The right driven wheel of a serving robot is sprung by a damper between its swing arm and the base plate. This part holds the damper's upper end and the rubber stop that ends the upward travel.

Datum: top of the base plate, below the wheel axle, in the arm's middle plane. Inward is toward the robot's middle.

- The arm is 29 mm wide and swings up and down past the part.
- Base plate: M6 threads 50 mm inward, 8 mm ahead and 50 mm behind.
- Damper eye: 48 mm behind, 160 mm up, on an M8 bolt with a 19 mm spacer inward of the eye's sleeve, which is 11 mm wide.
- Rubber stop: hangs by an M6 stud straight above the datum, its seat 95 mm up.
- The motor's 6 mm lead leaves the axle inward, 49 mm up, and moves 10 mm each way.
- A post stands from 71 mm behind.
- Worst load: 570 N upward on the stop; about 125 N on the damper.
- 2,000 a year.

Everything hangs from one wall beside the arm: a foot turned inward at the bottom, a tab turned outward over the arm for the stop, and an ear running straight up for the damper. At 2,000 a year laser-cut and bent mild steel does this in one piece with two bends, zinc-plated.

The wall's outer face lies 24.5 mm inward, which leaves 10 mm beside the arm and suits the 19 mm spacer. A slot 18 x 40 mm lets the motor's lead through over its whole travel.

The stop sets the thickness. 570 N at 27.5 mm from the wall's middle gives 15.7 N m, and where the 40 mm wide strip turns up that is 15.7/(40 x 6²/6) = 65 MPa in 6 mm steel. The foot works harder, as the stop pulls 50 mm outward of its screws. The front screw's half of the foot carries 570 x 50/58 = 491 N of that, or 24.6 N m. On 41 mm less the 6.6 mm hole, that is 24 600/(34.4 x 6²/6) = 119 MPa, about half of mild steel's yield of 235 MPa. The foot pries on its inner edge, 10 mm inward of the screw, so the screw itself is pulled with 491 x 60/10 = 2950 N, about a quarter of the 11.6 kN proof load of an M6 screw of class 8.8. The tab is also thick enough to take the M6 stud's thread directly.

The ear stands behind the tab, so the two don't meet. The wall ends 62 mm behind the axle, clear of the post.

CAD program (build123d, mm):

```python
"""Right damper tower. The origin lies on the floor, midway between the driven wheels, with -y ahead and z up; the brief's datum is at (-136, 0, 36). The left tower is drawn, then mirrored."""

import math
from build123d import *

PLATE_Z, PLATE_T = 28, 8
PLATE_TOP = PLATE_Z + PLATE_T
WHEEL_R = 85
AXLE_FLATS = 14
ARM_X = 136
ARM_H = 27
ARM_Z = WHEEL_R + AXLE_FLATS / 2
PIVOT_Y = -100
PIVOT_Z = 55
SWING = 5.5  # degrees each way: 10 at the wheel
DAMPER_Y = 48
DAMPER_L = 104
TOWER_X, TOWER_T, TOWER_FOOT_X = 111.5, 6, 76
TOWER_SCREWS = [(86, -8), (86, 50)]
BUFFER_D = 20
BUFFER_H = 15
TILT, SLANT = math.tan(math.radians(SWING)), 1 / math.cos(math.radians(SWING))
BUFFER_TOP = PIVOT_Z + (ARM_Z + ARM_H / 2 - PIVOT_Z) * SLANT + (BUFFER_D / 2 - PIVOT_Y) * TILT + BUFFER_H
CLEAR = {2: 2.4, 2.2: 2.5, 2.9: 3.2, 3: 3.4, 3.5: 4, 4: 4.5, 4.2: 4.8, 5: 5.5, 6: 6.6, 8: 9}  # clearance holes


def across(y):
    """The plane at y whose own x and y are the robot's x and z; it looks ahead."""
    return Plane.XZ.offset(-y)


def holes(*patterns, plane=Plane.XY):
    """Circles for each (diameter, places)."""
    with BuildSketch(plane) as circles:
        for d, places in patterns:
            with Locations(*places):
                Circle(d / 2)
    return circles.sketch


def folded(plane, corners, thick):
    """The section of a bent sheet: corners of one face, with the metal to their left."""
    points, inner = [Vector(p) for p in corners], {6: 8, 8: 12}.get(thick, thick)
    lefts = [(b - a).normalized().rotate(Axis.Z, 90) for a, b in zip(points, points[1:])]
    pairs = list(zip([lefts[0], *lefts], [*lefts, lefts[-1]]))
    others = [p + (a + b) * (thick / (1 + a.dot(b))) for p, (a, b) in zip(points, pairs)]
    with BuildSketch(plane) as section:
        Polygon(*points, *others[::-1], align=None)
        for p, q, (a, b) in list(zip(points, others, pairs))[1:-1]:
            for corner, radius in zip((q, p) if a.cross(b).Z > 0 else (p, q), (inner, inner + thick)):
                fillet(section.vertices().sort_by_distance(corner)[0], radius)
    return section.sketch


def make_left_damper_tower():
    """A wall beside the swing arm, with an ear for the damper and a tab for the bump stop."""
    top_z, fork_z, front, back = ARM_Z + DAMPER_L, BUFFER_TOP - 15, -20, DAMPER_Y + 14
    foot = [(TOWER_FOOT_X, PLATE_TOP), (TOWER_X, PLATE_TOP)]
    with BuildPart() as tower:
        extrude(folded(across(back), [*foot, (TOWER_X, fork_z)], TOWER_T), back - front)
        extrude(folded(across(-front), [(TOWER_X, fork_z), (TOWER_X, BUFFER_TOP), (ARM_X + 13, BUFFER_TOP)], TOWER_T), -2 * front)
        with BuildSketch(Plane.YZ.offset(TOWER_X)) as ear:
            Polygon((-front + 6, fork_z), (back, fork_z), (back, top_z + 12), (DAMPER_Y - 13, top_z + 12), align=None)
            fillet(ear.vertices().group_by(Axis.Y)[-1], 10)
        extrude(amount=-TOWER_T)
        with BuildSketch(Plane.YZ.offset(TOWER_X)):
            with Locations((DAMPER_Y, top_z)):
                Circle(4.25)
            with Locations((0, WHEEL_R)):
                SlotCenterToCenter(22, 18, rotation=90)  # for the motor's lead
        extrude(amount=-TOWER_T, mode=Mode.SUBTRACT)
        extrude(holes((CLEAR[6], TOWER_SCREWS), (6, [(ARM_X, 0)])), top_z, mode=Mode.SUBTRACT)
    return tower.part


result = mirror(make_left_damper_tower(), Plane.YZ)
```
